A bench shaker has two of these on its front: turn to set speed or time, push to start or stop. That makes 4,000 a year.

- Shaft: 6 mm, flatted to 4.5 mm over the last 12 mm. Its end stands 22 mm off the panel.
- The encoder's nut and thread, 11.6 mm across and 4 mm high, stand round the shaft's foot and must be cleared.
- A collar on the panel, 31 mm inside, 35 mm outside and 1.5 mm high, surrounds them. Cover its mouth, but don't touch it during the 0.5 mm push.
- Gloved fingers turn it against 15 N mm and push with 5 N.
- The axis lies 36 mm above the bench. Arrows on the panel begin 20.5 mm above the axis and must stay visible.
- It is pushed on from the front, last of all, and must stay on without play.
- Wiped with detergent and 70% alcohol.

Gloves ask for a large knob, and the bench and the arrows limit it. At 33 mm across it leaves 19.5 mm for fingers underneath and stays below the arrows. The detent then needs only 15 / 16.5 = 0.9 N at the edge.

It is moulded in ABS as a domed shell with 2 mm walls, so there are no grooves to wipe out. The hollow clears the encoder's nut. The lower edge stands 3 mm off the panel: 1.5 mm above the collar, and still 1 mm when pushed. It overlaps the collar's mouth by 1 mm all round.

The hub's D-shaped bore is 10 mm deep. The shaft's end meets its floor, which sets the 3 mm gap and takes the push. A moulded bore alone would be loose or tight from one shaft to the next. So the hub, 8.8 mm across, has a 1.4 mm slit, and a bought spring ring closes it on the shaft.

The model, in CadQuery:

```python
"""Knob. Its axis is Z, pointing away from the panel; z = 0 is its lower edge, 3 mm off the panel."""

import math

import cadquery as cq

DRAFT = 1
KNOB_D = 33
KNOB_L = 21
KNOB_WALL = 2
KNOB_GRIP = 10
KNOB_HUB, HUB_Z = 8.8, KNOB_L - KNOB_WALL - KNOB_GRIP


def dome(inset=0):
    """The knob's outer form; inset by a wall, its hollow."""
    r, tip = KNOB_D / 2 - inset, KNOB_L - inset
    crown = ((0.45 * r) ** 2 + 3**2) / (2 * 3)  # level at the tip
    return (
        cq.Workplane("XZ")
        .moveTo(0, 0)
        .lineTo(r, 0)
        .lineTo(r - 0.4, 4)
        .radiusArc((0.45 * r, tip - 3), -(38 - inset))
        .radiusArc((0, tip), -crown)
        .close()
        .revolve(360, (0, 0), (0, 1))
    )


hub = cq.Workplane("XY", origin=(0, 0, HUB_Z))

knob = dome().cut(dome(KNOB_WALL))
knob = knob.union(hub.circle(KNOB_HUB / 2).extrude(KNOB_GRIP + 0.3, taper=-DRAFT))

# takes a 6 mm encoder shaft, flatted to 4.5
flat_y = math.sqrt(3.09**2 - 1.6**2)
knob = knob.cut(
    hub.moveTo(1.6, flat_y)
    .threePointArc((-3.09, 0), (1.6, -flat_y))
    .close()
    .extrude(KNOB_GRIP, taper=0.55)
)

# a slit lets the spring clip close the hub on the shaft
knob = knob.cut(hub.rect(1.4, KNOB_HUB + 2).extrude(KNOB_GRIP - 2, taper=DRAFT))

result = knob
```
